This conductor carries up to 7 kV from a cable into an ion pump, and screws into a connector that can't be seen and may lie 3 mm off its axis. Heights are from a metal cap's floor, on which it stands: the cap is brazed to it through a 6.1 mm bore that reaches 2.5 mm down, and the cable's contact meets a 4 mm pin, whose end is 18 mm down. Upward it passes a 7.5 mm ceramic bore, 39 mm long. The connector begins 83.8 mm up with a 60° funnel that narrows from 7.5 mm to an M5 thread at 85.9 mm; the thread ends at 94.7 mm, and a 4.2 mm hole continues to 96.2 mm. It is tightened with 1 Nm, baked at 350 °C in vacuum and must unscrew afterwards, in 400 pumps a year.

The blind connection shapes the upper end. A 60° point with a 1 mm tip strikes the funnel even when 3 mm off, since 3 + 0.5 mm is less than the funnel's 3.75 mm radius. A 3.9 mm pilot then lines up the M5 thread, which is 4.5 mm long.

Below the thread, a 60° cone on the 7 mm shank seats in the same funnel. It gives a definite stop and a broad contact for the current. A relief 3.9 mm across and 2 mm long lets the thread run out before the cone.

The shank is 7 mm, the size of the bar, so most of the length needs no turning and slides through the ceramic with 0.25 mm a side. At the lower end a 6 mm stem, 10 mm long, makes a shoulder for the cap, and a 4 mm pin, 8 mm long, meets the cable.

The rod is 304L, and so is the connector. Bare, its thread and cone could seize in the bake, and the rod would not unscrew. Both therefore get 5 µm of silver, plated after the brazing, whose heat could spoil it. Only the top 12 mm are dipped, which keeps the bath 45 mm from the ceramic. The silver adds four times its thickness, 0.02 mm, to the thread's pitch diameter, and an M5 cut to 6g leaves 0.024 mm for it. Unscrewing the plated rod after a bake is still to be tested.

The part in OpenSCAD (millimetres):

```openscad
// Rod. From below: the cable's pin, the stem in the cap, the conductor, a cone seat, a thread and a pointed pilot.

$fn = 96;

PORT_Z = 100;
PORT_CHAMFER = 0.5;
LEAD_Z = 136;
LEAD_T = 1.5;
CONNECTOR_L = 11;
FUNNEL_D = 7.5;
CONE_ANGLE = 30;
INSERT_L = 12.5;
SLEEVE_L = 26;
SLEEVE_SOCKET = 4;
CERAMIC_L = 22;
SPIGOT_L = 3;
STEM_D = 6;
STEM_L = 10;
TIP_D = 4;
TIP_L = 8;
ROD_D = 7;
ROD_SCREW = 5;
ROD_THREAD_L = 4.5;
ROD_CORE_D = 3.9;
ROD_RELIEF = 2;
PILOT_L = 3.5;
PILOT_TIP_D = 1;
SLEEVE_Z = PORT_Z - INSERT_L - SLEEVE_L;
CERAMIC_Z = SLEEVE_Z + SLEEVE_SOCKET - CERAMIC_L;
CAP_Z = CERAMIC_Z - SPIGOT_L;
CONNECTOR_Z = LEAD_Z - LEAD_T / 2 - CONNECTOR_L;
CONE_TAPER = 2 * tan(CONE_ANGLE);
FUNNEL_L = (FUNNEL_D - ROD_SCREW) / CONE_TAPER;
SEAT_L = (ROD_D - ROD_SCREW) / CONE_TAPER;
POINT_L = (ROD_CORE_D - PILOT_TIP_D) / CONE_TAPER;
ROD_SEAT = CONNECTOR_Z + FUNNEL_L - CAP_Z;
ROD_L = ROD_SEAT + ROD_RELIEF + ROD_THREAD_L + PILOT_L;

relief = ROD_SEAT + ROD_RELIEF;

// [diameter, z], before the cone and thread get 0.005 of silver
steps = [
    [0, -STEM_L - TIP_L],
    [TIP_D - 2 * PORT_CHAMFER, -STEM_L - TIP_L],
    [TIP_D, -STEM_L - TIP_L + PORT_CHAMFER],
    [TIP_D, -STEM_L],
    [STEM_D, -STEM_L],
    [STEM_D, 0],
    [ROD_D, 0],
    [ROD_D, ROD_SEAT - SEAT_L],
    [ROD_SCREW, ROD_SEAT],
    [ROD_CORE_D, ROD_SEAT],
    [ROD_CORE_D, relief],
    [ROD_SCREW, relief],
    [ROD_SCREW, ROD_L - PILOT_L - (ROD_SCREW - ROD_CORE_D) / 2],
    [ROD_CORE_D, ROD_L - PILOT_L],
    [ROD_CORE_D, ROD_L - POINT_L],
    [PILOT_TIP_D, ROD_L],
    [0, ROD_L]
];

module rod() {
    rotate_extrude()
        polygon([for (s = steps) [s[0] / 2, s[1]]]);
}

rod();
```
